To read the front-back position of a microscope stage, the user compares a millimetre scale on the moving plate with a fixed vernier of ten divisions over 9 mm. The scale lies in a recess 22.3 x 80.3 mm and 0.8 mm deep, whose left side opens into the slot where the vernier stands. The vernier's top is level with the plate, and its edge is 0.2 mm from the scale's. From the recess's middle, the vernier's centre travels 27.5 mm each way. A slide passes 0.5 mm above, and the light there may be poor. There is no load beyond wiping; 1,000 are needed a year.

Good contrast and a flush top are what count here. A blank of 0.8 mm 6061-T6 sheet, 22 x 80 mm with 4 mm corners, is laser-cut and fills the recess with 0.15 mm all round. Nothing then stands up into the slide's path.

The lines are V cuts 0.15 mm deep and 0.3 mm wide. They run in from the left edge, so the tool enters from open air and the lines meet the vernier. The plate is anodised black, and the cuts need a white filling to stand out. Lengths of 1.8, 2.4 and 3 mm mark ones, fives and tens.

There are 69 lines, from 35.5 mm in front of the middle to 32.5 mm behind it. The vernier's last line reaches 32 mm behind. If the scale ended at the last long line, 27.5 mm behind, some tenths could not be read in the last 3 mm of travel at that end. The straight edge runs on to 36 mm.

Without figures the seven long lines would look alike, and a reading could be 10 mm out. Figures 2 mm high, from 10 at the front to 70 at the back, are engraved 0.15 mm deep beside the inner ends of the long lines and filled white too.

CAD program (build123d, mm):

```python
"""Y scale."""

from build123d import *

SCALE_W, SCALE_L, SCALE_R, LABEL_T = 22, 80, 4, 0.8
TICK = 0.15  # depth, and half the width
Y_TICKS = [(n - 42.5, 3 if n % 10 == 0 else 2.4 if n % 5 == 0 else 1.8) for n in range(7, 76)]
FIGURE_SIZE, FIGURE_IN = 2.8, 3.5  # font size that gives figures 2 high, and their distance from the left edge


def engrave(face, ticks):
    """V ticks that run in from an edge; face has its x along that edge and its y across the work."""
    for length in {length for _, length in ticks}:
        with BuildSketch(Plane(face * Rot(90, 0, 0))) as vees:
            with Locations(*[(at, 0) for at, long in ticks if long == length]):
                RegularPolygon(TICK, 4)
        extrude(vees.sketch, -length, mode=Mode.SUBTRACT)


with BuildPart() as scale:
    with BuildSketch():
        RectangleRounded(SCALE_W, SCALE_L, SCALE_R)
    extrude(amount=LABEL_T)
    with BuildSketch(Plane.XY.offset(LABEL_T)):  # figures at the long lines
        for n in range(10, 71, 10):
            with Locations((FIGURE_IN - SCALE_W / 2, n - 42.5)):
                Text(str(n), FIGURE_SIZE, align=(Align.MIN, Align.CENTER))
    extrude(amount=-TICK, mode=Mode.SUBTRACT)
    engrave(Pos(-SCALE_W / 2, 0, LABEL_T) * Rot(0, 0, -90), [(-at, length) for at, length in Y_TICKS])

result = scale.part
```
